Please design the driving gear for the back of a toddler's wooden toy. A finger turns it, and it turns two smaller gears.

Each small gear has 12 teeth, module 4, 20 degree pressure angle, with teeth 5.9 mm thick at the pitch circle. Their centres are 56 mm from this gear's centre. It runs on a fixed 10 mm journal, 12 mm long between the wall and a 20 mm head. A 2 mm washer takes up part of that length on the wall side.

It should turn with less than 2 N at the rim, through damp summers and under a coat of paint, so allow generous backlash. A child may also hook one tooth and pull it away from the wall with 90 N. Quantity: 20,000 a year.

The centre distance fixes the count: 56 mm at module 4 makes 28 teeth in all, so this gear has 16 and is 72 mm across. I rout it from 9 mm plywood and paint it. That leaves 1 mm of end play beside the washer, and the cross plies keep short teeth from splitting off as they would in solid wood.

The teeth are thinned by 0.4 mm at the pitch circle. With the small gears thinned alike, backlash is 0.8 mm. The 10.5 mm bore runs loose on the journal. Roots are round, about 2.7 mm in radius, so a 5 mm cutter can reach them, and the tips are rounded for fingers.

A tooth pulled at its tip is stressed most in the round of its root, 8 mm from the tip, where it is 6.7 mm wide and 9 mm thick: 720 N mm over 90 mm³ is about 8 MPa.

CAD program (OpenSCAD, mm):

```openscad
// Wheel.

$fn = 96;

MODULE = 4;
PRESSURE = 20;
BACKLASH = 0.8;
TIP_ROUND = 1;
WHEEL_TEETH = 16;
GEAR_T = 9;
GEAR_BORE = 10.5;

eps = 0.01;

function polar(radius, angle) = radius * [cos(angle), sin(angle)];

function degrees(angle) = angle * 180 / PI;

// Centre of the circle through three points.
function arc_centre(a, b, c) =
    let (u = b - a, v = c - a, uu = u * u, vv = v * v)
    a + [v.y * uu - u.y * vv, u.x * vv - v.x * uu] / (2 * cross(u, v));

// Points of the arc from a through b to c, without c itself.
function arc(a, b, c) =
    let (
        o = arc_centre(a, b, c),
        r = norm(a - o),
        start = atan2(a.y - o.y, a.x - o.x),
        end = atan2(c.y - o.y, c.x - o.x),
        sweep = cross(b - a, c - a) > 0
            ? (end - start + 720) % 360
            : -((start - end + 720) % 360),
        n = max(4, ceil(abs(sweep) * $fn / 360))
    )
    [for (i = [0 : n - 1]) o + polar(r, start + sweep * i / n)];

// Involute flanks drawn as arcs, with round tips and roots; a tooth points along +x.
module gear_outline(teeth) {
    pitch = MODULE * teeth / 2;
    base = pitch * cos(PRESSURE);
    tip = pitch + MODULE;
    root = pitch - 1.25 * MODULE;
    step = 360 / teeth;

    function involute(r) =
        let (a = acos(base / r))
        degrees(tan(a)) - a;

    function flank(r, at, side) =
        polar(r, at + side * (step / 4 - degrees(BACKLASH / 4 / pitch) + involute(pitch) - involute(r)));

    polygon([
        for (k = [0 : teeth - 1])
            let (at = k * step)
            each concat(
                arc(flank(base, at, -1), flank(pitch, at, -1), flank(tip - TIP_ROUND, at, -1)),
                arc(flank(tip - TIP_ROUND, at, -1), polar(tip, at), flank(tip - TIP_ROUND, at, 1)),
                arc(flank(tip - TIP_ROUND, at, 1), flank(pitch, at, 1), flank(base, at, 1)),
                arc(flank(base, at, 1), polar(root, at + step / 2), flank(base, at + step, -1))
            )
    ]);
}

module wheel() {
    difference() {
        linear_extrude(height = GEAR_T)
            gear_outline(WHEEL_TEETH);
        translate([0, 0, -eps])
            cylinder(h = GEAR_T + 2 * eps, d = GEAR_BORE);
    }
}

wheel();
```
